Behind a servo motor's body, this piece holds the rear bearing's steel sleeve, carries the encoder and takes the encoder's connector. From its joint with the body, positive rearward: the body is 142 mm across its four lands, each 86 mm wide, and has a 126 mm bore and a 4 mm dowel 67 mm below the axis, and four M6 bolts on a 140 mm circle, at 60°, 120°, 240° and 300° from the horizontal, arrive 14 mm deep; the sleeve, 53 mm across, lies from -8 to 9 mm, with a 46 mm wave washer against a ledge at 9 mm; the encoder's base seats at 13 mm on a 30 mm bore and three M3 screws (68 mm circle at 35°, 145° and 270°); the connector, with a 31.75 mm flange, M3 screws 24.6 mm apart and a round body of 22.2 mm behind the flange, stands on top at 21 mm; and a cover with a 128 mm spigot closes the end at 39 mm. It carries 132 N across and 130 N along the axis, must keep out water jets and runs at about 75 °C, 3,000 a year.

Thin walls and bosses at 3,000 a year suit die casting, so I choose A380. The seats are turned afterwards, and the connector's side opening is bored, which saves a slide in the die.

A web of 4.5 mm carries the bearing's boss, which is 62 mm outside. Six ribs, 3 mm wide and 5 mm deep, stiffen it on the motor's side. The outline follows the body's flat lands while the room inside is round, which would leave lumps of metal under the lands. Cored pockets hollow them from the front and leave outer walls of about 2.4 mm, or 6.4 mm under the connector's pad.

Each M6 hole continues as an M4 thread from the rear, so one set of bosses serves both the long bolts and the cover. The connector's pad is 46 mm wide and is milled flat at 75 mm above the axis. The front spigot has an O-ring groove, and the rear mouth a shallow recess for the cover's ring.

The model, in FreeCAD:

```python
"""Rear housing. Z = 0 is the joint with the motor's body, here called the frame; Z points rearward and Y up.

Sizes that end in _AT are measured from the motor's mounting face, 210 mm ahead of that joint.
"""

from math import atan2, cos, degrees, radians, sin, sqrt, tan
import FreeCAD as App
import Part
from FreeCAD import Vector

LEAD_IN, EDGE_BREAK = 0.5, 0.4
SPIGOT_PLAY = 0.04              # the spigots in the frame's H7 seats
PITCH = {3: 0.5, 4: 0.7, 5: 0.8, 6: 1.0}
DRILL_POINT = 140
M4_LENGTH = 12
GASKET_SQUEEZED = 0.8
BODY = 142
LAND = 86
TIE_CIRCLE = 140
TIE_ANGLES = (60, 120, 240, 300)
TIE_LENGTH = 220
TIE_SEAT_AT = 5
TIE_SEAL_T = 1
DOWEL, DOWEL_LENGTH, DOWEL_DEPTH, DOWEL_PLAY, DOWEL_SPOT = 4, 10, 6, 0.3, (0, -67)
SPIGOT_D, SPIGOT, SPIGOT_BORE = 126, 8, 116
RING_GROOVE_D = 122.9
RING_GROOVE = 2.65
RING_OFFSET = 2.5
FLANGE_T = 10
FLANGE_LAND = 3
FRAME_AT, FRAME_L = FLANGE_T + FLANGE_LAND, 197
REAR_BEARING = (20, 47, 14, 28.6)               # 6204
REAR_BEARING_AT = 203
HOUSING_AT, HOUSING_L, HOUSING_CORNER = FRAME_AT + FRAME_L, 39, 140
PAD_W, PAD_TOP = 46, 75
DIE_DRAFT, CORE_DRAFT = 0.8, 2
WEB, ROOM_D, BOSS_D, BOSS_END, BOSS_BORE = 4.5, 127.3, 62, 13, 30
SLEEVE_D = 53                                   # the steel seat of the floating bearing
WEB_RIBS, WEB_RIB, WEB_FILLET = 6, (3, 5), 1.5
LAND_WALL, ROOM_DRAFT = 2.4, 1
LAND_CORES = ((0, 33, 13, 40), (0, 33, -40, -13), (90, 31, -30, -16), (-90, 31, 19, 30), (-90, 22, 13, 25))
PAD_CORE = (90, 6, -12, 12)                     # as in LAND_CORES: the land's direction in degrees, depth, from and to across it; this one lies ahead of the connector's opening
WAVE_ROOM = 2
WAVE_AT = REAR_BEARING_AT + REAR_BEARING[2]
COVER_RIM = 2.5
COVER_SPIGOT_D = 128
COVER_SPIGOT = 3
COVER_RING_SEAT_D = 132.2
COVER_RING_SEAT = 1.15
FACING = 1.2                                    # stock on the connector's seat
SIGNAL_SHELL = {"flange_t": 2.4, "holes": 24.6, "panel_hole": 24}
SHELL_SCREW = 8
SIGNAL_AT = HOUSING_AT + 21
BASE_H = 16
POST_D, POST_CIRCLE, POST_ANGLES, POST_SCREW = 8, 68, (35, 145, 270), 25
BOARD_T = 1.6

ORIGIN, AXIS = Vector(0, 0, 0), Vector(0, 0, 1)


def polar(circle, angles):
    """Places at the given angles on a circle of that diameter."""
    return [(circle / 2 * cos(radians(a)), circle / 2 * sin(radians(a))) for a in angles]


def square(pitch):
    return [(i * pitch / 2, j * pitch / 2) for i, j in ((1, 1), (-1, 1), (-1, -1), (1, -1))]


def thread_depth(d, engaged):
    """How deep a blind hole is tapped for a screw that enters so far."""
    return round(engaged + 1.5 * PITCH[d] + 0.3, 1)


def drill_depth(d, tapped):
    return round(tapped + 2 * PITCH[d], 1)


def closed_wire(stops):
    """A closed wire through stops, each a single point or the three points of an arc, joined by straight lines."""
    edges = []
    for stop, following in zip(stops, stops[1:] + stops[:1]):
        if len(stop) == 3:
            edges.append(Part.Arc(*stop).toShape())
        if stop[-1].distanceToPoint(following[0]) > 1e-6:
            edges.append(Part.makeLine(stop[-1], following[0]))
    return Part.Wire(edges)


def rounded_outline(corners):
    """A closed wire from corners (point, radius); radius 0 leaves the corner sharp."""
    stops = []
    for i, (p, r) in enumerate(corners):
        if r:
            u = (corners[i - 1][0] - p).normalize()
            v = (corners[(i + 1) % len(corners)][0] - p).normalize()
            half = u.getAngle(v) / 2
            middle = (u + v).normalize()
            stops.append((p + u * (r / tan(half)), p + middle * (r / sin(half) - r), p + v * (r / tan(half))))
        else:
            stops.append((p,))
    return closed_wire(stops)


def turned(corners):
    """A round piece from the corners of half its section, (radius, z) or (radius, z, fillet)."""
    wire = rounded_outline([(Vector(r, 0, z), fillet[0] if fillet else 0) for r, z, *fillet in corners])
    return Part.Face(wire).revolve(ORIGIN, AXIS, 360)


def inset(points, d):
    """The corners of a convex polygon, given anticlockwise, with its sides moved in by d."""
    normals = [Vector(a.y - b.y, b.x - a.x, 0).normalize() for a, b in zip(points, points[1:] + points[:1])]
    return [p + (m + n) * (d / (1 + m.dot(n))) for p, m, n in zip(points, normals[-1:] + normals[:-1], normals)]


def tapered(corners, z, length, taper, radius=0):
    """A convex polygon raised from z, its sides leaning in by taper."""
    points = [Vector(x, y, 0) for x, y in corners]
    ends = []
    for rise in (0, length):
        d = rise * tan(radians(taper))
        ends.append(rounded_outline([(p + Vector(0, 0, z + rise), radius - d if radius else 0) for p in inset(points, d)]))
    return Part.makeLoft(ends, True, True)


def arc_outline(arcs, z, d):
    """A closed wire at z round arcs (x, y, radius, from, to), moved in by d.

    The angles are those of the outward normal; a hollow corner has a negative radius.
    """
    return closed_wire([[Vector(x + (r - d) * cos(radians(a)), y + (r - d) * sin(radians(a)), z)
                         for a in (start, (start + end) / 2, end)] for x, y, r, start, end in arcs])


def blind_hole(d, depth, thread=0, tapped=0):
    """A drilled hole down from z = 0 with the drill's point, and its thread at the major diameter."""
    mouth = [(thread / 2, 0), (thread / 2, -tapped), (d / 2, -tapped)] if thread else [(d / 2, 0)]
    return turned([(0, 0), *mouth, (d / 2, -depth), (0, -depth - d / 2 / tan(radians(DRILL_POINT / 2)))])


def tapped_hole(d, tapped):
    return blind_hole(d - PITCH[d], drill_depth(d, tapped), d, tapped)


def placed(hole, spot, way):
    """A hole with its mouth at the spot, in a face that looks the given way."""
    return hole.transformed(App.Placement(Vector(*spot), App.Rotation(AXIS, Vector(*way))).toMatrix())


def body_arcs(radius, pad_top):
    """The body's four lands with the round corners between them, and the pad on the upper one."""
    side, reach, corner = LAND / 2, BODY / 2, HOUSING_CORNER / 2
    near = side + radius
    far = sqrt((corner + radius) ** 2 - near ** 2)
    bend = degrees(atan2(near, far))
    quarter = [(reach - radius, side - radius, radius, 0, 90),
               (far, near, -radius, 90, bend),
               (0, 0, corner, bend, 90 - bend),
               (near, far, -radius, 90 - bend, 0),
               (side - radius, reach - radius, radius, 0, 90)]
    pad = [(PAD_W / 2 + radius, reach + radius, -radius, 90, 0),
           (PAD_W / 2 - radius, pad_top - radius, radius, 0, 90),
           (-PAD_W / 2 + radius, pad_top - radius, radius, 90, 180),
           (-PAD_W / 2 - radius, reach + radius, -radius, 180, 90)]
    arcs = []
    for turn, c, s in ((0, 1, 0), (90, 0, 1), (180, -1, 0), (270, 0, -1)):
        arcs += [(x * c - y * s, x * s + y * c, r, start + turn, end + turn) for x, y, r, start, end in quarter]
        if turn == 0:
            arcs += pad
    return arcs


TIE_TAP = thread_depth(6, TIE_SEAT_AT - TIE_SEAL_T + TIE_LENGTH - HOUSING_AT)
COVER_TAP = thread_depth(4, M4_LENGTH - COVER_RIM)
SIGNAL_TAP = thread_depth(3, SHELL_SCREW - SIGNAL_SHELL["flange_t"] - GASKET_SQUEEZED)
POST_TAP = thread_depth(3, POST_SCREW - BOARD_T - BASE_H)
DOWEL_HOLE = DOWEL_LENGTH - DOWEL_DEPTH + 1


def spigot(root, way):
    """A spigot for the frame with its O-ring groove, from its root at z to its end."""
    r, groove, end = (SPIGOT_D - SPIGOT_PLAY) / 2, root + way * RING_OFFSET, root + way * SPIGOT
    return [(r, root), (r, groove), (RING_GROOVE_D / 2, groove), (RING_GROOVE_D / 2, groove + way * RING_GROOVE),
            (r, groove + way * RING_GROOVE), (r, end - way * LEAD_IN), (r - LEAD_IN, end)]


WAVE_SEAT = WAVE_AT + WAVE_ROOM - HOUSING_AT
ROOM_FLOOR_R = ROOM_D / 2 - (HOUSING_L - WEB) * tan(radians(ROOM_DRAFT))
HOUSING_BORE = [(SLEEVE_D / 2 + LEAD_IN, -SPIGOT), (SLEEVE_D / 2, -SPIGOT + LEAD_IN), (SLEEVE_D / 2, WAVE_SEAT),
                (BOSS_BORE / 2, WAVE_SEAT), (BOSS_BORE / 2, BOSS_END)]
HOUSING_MOUTH = [(COVER_RING_SEAT_D / 2, HOUSING_L), (COVER_RING_SEAT_D / 2, HOUSING_L - COVER_RING_SEAT),
                 (COVER_SPIGOT_D / 2 + 0.3, HOUSING_L - COVER_RING_SEAT), (COVER_SPIGOT_D / 2, HOUSING_L - COVER_RING_SEAT - 0.3),
                 (COVER_SPIGOT_D / 2, HOUSING_L - COVER_SPIGOT - 1)]
SHELL_SPOTS = [(x, SIGNAL_AT - HOUSING_AT + y) for x, y in square(SIGNAL_SHELL["holes"])]


def housing_body():
    """The drafted body with its edges broken at both ends and round the pad."""
    draft = tan(radians(DIE_DRAFT))
    levels = [(0, EDGE_BREAK), (EDGE_BREAK, EDGE_BREAK * draft),
              (HOUSING_L - EDGE_BREAK, (HOUSING_L - EDGE_BREAK) * draft), (HOUSING_L, HOUSING_L * draft + EDGE_BREAK)]
    arcs = body_arcs(1.5, PAD_TOP + FACING)
    body = Part.makeLoft([arc_outline(arcs, z, d) for z, d in levels], True, True)
    # The pad is milled flat, and its edges are broken all round.
    body = body.cut(Part.makeBox(PAD_W + 2, 10, HOUSING_L + 2, Vector(-PAD_W / 2 - 1, PAD_TOP - EDGE_BREAK, -1)))
    right = [(PAD_W / 2 - d, -z) for z, d in reversed(levels)]
    left = [(-x, y) for x, y in reversed(right)]
    pad = tapered(right + left, PAD_TOP - EDGE_BREAK, EDGE_BREAK, 45).rotated(ORIGIN, Vector(1, 0, 0), -90)
    return body.fuse(pad).removeSplitter()


def housing_casting():
    """The rear housing with its web, boss, posts and ribs, before the bores and holes."""
    flare = SPIGOT * tan(radians(CORE_DRAFT))
    casting = housing_body().fuse(turned([(0, 0), *spigot(0, -1), (0, -SPIGOT)]))
    casting = casting.cut(turned([(BOSS_D / 2, -SPIGOT), (BOSS_D / 2 + flare, 0, WEB_FILLET),
                                  (SPIGOT_BORE / 2 - flare, 0, WEB_FILLET), (SPIGOT_BORE / 2, -SPIGOT)]))
    casting = casting.cut(turned([(0, BOSS_END), (BOSS_D / 2, BOSS_END), (BOSS_D / 2 + flare, WEB, WEB_FILLET),
                                  (ROOM_FLOOR_R, WEB, WEB_FILLET), (ROOM_D / 2, HOUSING_L + 1), (0, HOUSING_L + 1)]))

    post_foot = WEB - 1
    slot = [(POST_CIRCLE / 2, 0, POST_D / 2, -90, 90), (POST_CIRCLE / 2 - POST_D, 0, POST_D / 2, 90, 270)]
    post = Part.makeLoft([arc_outline(slot, post_foot, -(BOSS_END - post_foot) * tan(radians(CORE_DRAFT))),
                          arc_outline(slot, BOSS_END, 0)], True, True)
    posts = [post.rotated(ORIGIN, AXIS, angle) for angle in POST_ANGLES]

    middle, half_l, half_w = (BOSS_D + SPIGOT_BORE) / 4, (SPIGOT_BORE - BOSS_D) / 4 + 1.5, WEB_RIB[0] / 2
    rib = tapered([(middle - half_l, -half_w), (middle + half_l, -half_w), (middle + half_l, half_w), (middle - half_l, half_w)],
                  -WEB_RIB[1], WEB_RIB[1] + 1, -2 * CORE_DRAFT)
    ribs = [rib.rotated(ORIGIN, AXIS, i * 360 / WEB_RIBS) for i in range(WEB_RIBS)]
    casting = casting.fuse(posts + ribs).removeSplitter()
    return casting.cut(land_cores())


def land_cores():
    """The pockets that keep the walls even where the lands stand out from the round room."""
    outer, inner = BODY / 2 - LAND_WALL, ROOM_D / 2 + LAND_WALL
    opposite = [(180 - angle, depth, -end, -start) for angle, depth, start, end in LAND_CORES]
    cores = []
    for angle, depth, start, end in (*LAND_CORES, *opposite, PAD_CORE):
        corners = [(outer, start), (outer, end), *[((inner ** 2 - v ** 2) ** 0.5, v) for v in (end, start)]]
        cores.append(tapered(corners, -1, depth + 1, 1.2, 1.5).rotated(ORIGIN, AXIS, angle))
    return cores


housing = housing_casting()
housing = housing.cut(turned([(0, -SPIGOT), *HOUSING_BORE, (0, BOSS_END)]))
housing = housing.cut(turned([(0, HOUSING_L), *HOUSING_MOUTH, (0, HOUSING_MOUTH[-1][1])]))

ties = polar(TIE_CIRCLE, TIE_ANGLES)
housing = housing.cut([placed(tapped_hole(6, TIE_TAP), (x, y, 0), (0, 0, -1)) for x, y in ties])
housing = housing.cut([Part.makeCylinder((4 - PITCH[4]) / 2, HOUSING_L + 2, Vector(x, y, -1)) for x, y in ties])
housing = housing.cut([Part.makeCylinder(4 / 2, COVER_TAP, Vector(x, y, HOUSING_L - COVER_TAP)) for x, y in ties])
housing = housing.cut([placed(tapped_hole(3, POST_TAP), (x, y, BOSS_END), (0, 0, 1)) for x, y in polar(POST_CIRCLE, POST_ANGLES)])
housing = housing.cut(placed(blind_hole(DOWEL + DOWEL_PLAY, DOWEL_HOLE), (*DOWEL_SPOT, 0), (0, 0, -1)))

panel_r = SIGNAL_SHELL["panel_hole"] / 2
panel_spot, down = Vector(0, PAD_TOP, SIGNAL_AT - HOUSING_AT), Vector(0, -1, 0)
housing = housing.cut(Part.makeCylinder(panel_r, PAD_TOP / 4, panel_spot, down))
housing = housing.cut(Part.makeCone(panel_r + EDGE_BREAK, panel_r, EDGE_BREAK, panel_spot, down))
housing = housing.cut([placed(tapped_hole(3, SIGNAL_TAP), (x, PAD_TOP, z), (0, 1, 0)) for x, z in SHELL_SPOTS])

result = housing.removeSplitter()
Part.show(result)
```
